Design the pin on which a motion platform's leg swings up to 40° each way, under as much as 10 kN square to the pin.

Measure from the pin's middle. A 20 mm wide eye with a 16 mm H7 bore sits there and must not turn on the pin. An M8 screw with a 90° cone point enters through the eye at the middle, square to the pin. The same pin serves both ends of each leg. With the leg at mid swing, the screw is square to the load in the upper joint, but 24° off square in the lower one, where the leg swings up to 30° each way. On each side, from 11 to 25 mm out, is a needle bearing without an inner ring, for a 16 mm shaft. Closed caps beyond them have their faces 50.2 mm apart.

For service the pin must come out at one end only, because another leg blocks the other. That end is open once its cap is off. 720 a year.

The needles roll directly on the pin, so its surface has to be a bearing race. It is 100Cr6, turned, induction hardened and ground to 15.99 mm.

The load acts over the eye's 20 mm, and the bearings carry it 18 mm to each side. The moment in the middle is 5 × 18 - 5 × 5 = 65 N m, which gives 65,000 / 401 = 162 MPa.

A 6 mm, 90° countersink at mid length takes the screw's cone and locks the pin in the eye. In the upper joint at mid swing it lies on the neutral axis, where bending gives almost no stress; at 40° it sees 162 × sin 40° = 104 MPa. The lower joint is worse: at 24 + 30 = 54° the seat sees 162 × sin 54° = 131 MPa. The countersink's edge can raise that about three times, to 393 MPa, which the hardened skin bears.

The length is 50 mm, which leaves 0.2 mm between the caps. One end is tapped M6, 12 mm deep, for a puller. Induction hardens only the skin, so the thread stays soft. Chamfers of 1 mm help the ends into the bearings.

CAD program (FreeCAD, mm):

```python
"""Cross pin, along Z from its inner end: its middle is at z = 25. Tapped M6 at its outer end for a puller: the next leg stands before the inner one. The seat for its set screw lies on the neutral axis in the upper joint at mid swing."""

import FreeCAD as App
import Part
from FreeCAD import Vector

PIN_D = 16
PIN_LENGTH = 50
PIN_SCREW_TIP = 2
PIN_SEAT_D = 6
M6_DEPTH = 12

PIN_FIT = PIN_D - 0.01

pin = Part.makeCylinder(PIN_FIT / 2, PIN_LENGTH)
pin = pin.makeChamfer(1, [e for e in pin.Edges if isinstance(e.Curve, Part.Circle)])

top = Vector(0, 0, PIN_LENGTH)
down = Vector(0, 0, -1)
pin = pin.cut(Part.makeCylinder(6 / 2, M6_DEPTH, top, down))
pin = pin.cut(Part.makeCylinder(5 / 2, M6_DEPTH + 4, top, down))

# The 90 degree seat starts 1 mm outside the pin
seat = Vector(-PIN_FIT / 2, 0, PIN_LENGTH / 2)
inward = Vector(1, 0, 0)
seat_r = PIN_SEAT_D / 2
tip_r = PIN_SCREW_TIP / 2
pin = pin.cut(Part.makeCone(seat_r + 1, tip_r, seat_r + 1 - tip_r, seat - inward, inward))
pin = pin.cut(Part.makeCylinder(tip_r, PIN_SEAT_D / 2, seat, inward))

result = pin.removeSplitter()
Part.show(result)
```
